This node joins four struts at the edge of a folding space truss; we make 12 a year. Datum: its vertical axis and the plane of the strut pins. The struts leave at 0, 60, 120 and 180° and swing 90° down. Each has a tongue 5.8 mm wide with an eye of 3 mm radius, on a 3 mm m6 pin, 12 mm long, 19 mm out. Level, the strut's hood needs a stop face 23 mm out, from 7.5 mm above the pins upward.

A slider keeps the struts in step: a heel on each tongue, also 5.8 mm wide, rides in a groove in its arms. The heel's round nose, 4 mm across, sits 4 mm inward of the pin and 4 mm below it when the strut is level, and 4 mm above it when folded; on the way it comes within 11.3 mm of the axis. The slider has a 6 mm bore, a 9 mm hub and four arms 5.6 mm wide, reaching 15.2 mm. It is 8 mm long; its top moves from 0.47 mm below the pins to 7.53 above.

Folded, the node slides onto a fixed 3 mm pin at 90°, 4 mm above the pin plane. The pin's tip stops 11.9 mm from the axis; its 7.8 mm post stands 20 mm out. Expect 390 N sideways there.

Everything hangs on four forks and one guide, so I mill them as one piece of 7075, with a plate 13 mm thick. Each fork is 12 mm wide with a 6 mm slot, which leaves 3 mm cheeks for the pressed pins. Its end at 23 mm is the stop, and the top at 9.5 mm gives the hood 2 mm to bear on.

The slider runs on a 5.9 mm post in a 15.2 mm cup. The ring between them is 4.65 mm wide, so a 4 mm cutter fits. The cup's ceiling is at 7.7 mm, just over the slider's highest point, and leaves a 1.8 mm plate. On the side without struts the cup would break through in feather edges, so I cut it open 12 mm wide.

The round between the two inner forks has a 4 mm radius and nests on the post. A 3.2 mm hole there, 5 mm deep, takes the fixed pin over 4.1 mm: 390/(3 × 4.1) = 32 MPa on average.

The model, in CadQuery:

```python
"""Four-way node. Its cup is open to the outside. The hole between its two inner forks takes the fixed pin that the folded node slides onto."""

import math
import cadquery as cq

LEAD, DRILL_POINT = 0.4, 118  # lead-in chamfer; angle at a blind hole's floor
ROOT_R = 19
PIN_FIT = 2.99
NOTCH_R = 1.6
NODE_TOP, NODE_BOTTOM, CROTCH_R = 9.5, -3.5, 4
FORK_W = 12
FORK_GAP = 6
FORK_R = 23
FORK_ROOT = 14.5
CUP_CEILING = 7.7
RIM_POST_D, RIM_POST_END, RIM_CUP_BORE, RIM_CUP_MOUTH = 5.9, -8.5, 15.2, 12
CROTCH_AT = FORK_W + 2 * CROTCH_R  # node's centre to the centre of the round between two forks
CATCH_HOLE = 3.2
CATCH_DEPTH = 5
CATCH_Z = 4


def node_arms(ways):
    return [60 * k for k in range(ways)]


def make_node(ways):
    """A flat plate with a fork every 60 degrees; z = 0 is the plane of the pins."""
    height = NODE_TOP - NODE_BOTTOM
    bottom = cq.Workplane("XY", origin=(0, 0, NODE_BOTTOM))
    arm = bottom.box(FORK_R, FORK_W, height, centered=(False, True, False))
    notch = (
        cq.Workplane("XY", origin=(FORK_ROOT, 0, NODE_BOTTOM))
        .box(FORK_R, FORK_GAP, height, centered=(False, True, False))
        .edges("|Z")
        .fillet(NOTCH_R)
    )
    pin = cq.Workplane("XZ", origin=(ROOT_R, 0, 0)).circle(PIN_FIT / 2).extrude(FORK_W / 2, both=True)

    node = arm
    for angle in node_arms(ways)[1:]:
        node = node.union(arm.rotate((0, 0, 0), (0, 0, 1), angle))
    node = (
        node.edges("|Z")
        .filter(lambda e: FORK_W / 2 + 1 < math.hypot(e.Center().x, e.Center().y) < FORK_R)
        .fillet(CROTCH_R)
    )
    for angle in node_arms(ways):
        node = node.cut(notch.rotate((0, 0, 0), (0, 0, 1), angle))
        node = node.cut(pin.rotate((0, 0, 0), (0, 0, 1), angle))
    return node


def make_guiding_node(ways, bore, post_d, post_end):
    """Its slider runs on a post in a cup under the plate."""
    depth = CUP_CEILING - NODE_BOTTOM
    bottom = cq.Workplane("XY", origin=(0, 0, NODE_BOTTOM))
    cup = bottom.circle(bore / 2).extrude(depth)
    channel = bottom.box(ROOT_R, FORK_GAP, depth, centered=(False, True, False))
    for angle in node_arms(ways):
        cup = cup.union(channel.rotate((0, 0, 0), (0, 0, 1), angle))
    post = (
        cq.Workplane("XY", origin=(0, 0, post_end))
        .circle(post_d / 2)
        .extrude(CUP_CEILING - post_end)
        .faces("<Z")
        .edges()
        .chamfer(LEAD)
    )
    return make_node(ways).cut(cup).union(post)


mouth = cq.Workplane("XY", origin=(0, -FORK_GAP / 2 - FORK_W / 2, NODE_BOTTOM)).box(
    RIM_CUP_MOUTH, FORK_W, CUP_CEILING - NODE_BOTTOM, centered=(True, True, False)
)
catch = (
    cq.Workplane("XY", origin=(0, CROTCH_AT - CROTCH_R - CATCH_DEPTH, CATCH_Z))
    .polyline([
        (0, -CATCH_HOLE / 2 / math.tan(math.radians(DRILL_POINT / 2))),
        (CATCH_HOLE / 2, 0),
        (CATCH_HOLE / 2, CATCH_DEPTH + CROTCH_R),
        (0, CATCH_DEPTH + CROTCH_R),
    ])
    .close()
    .revolve(360, (0, 0, 0), (0, 1, 0))
)

result = make_guiding_node(4, RIM_CUP_BORE, RIM_POST_D, RIM_POST_END).cut(mouth).cut(catch)
```
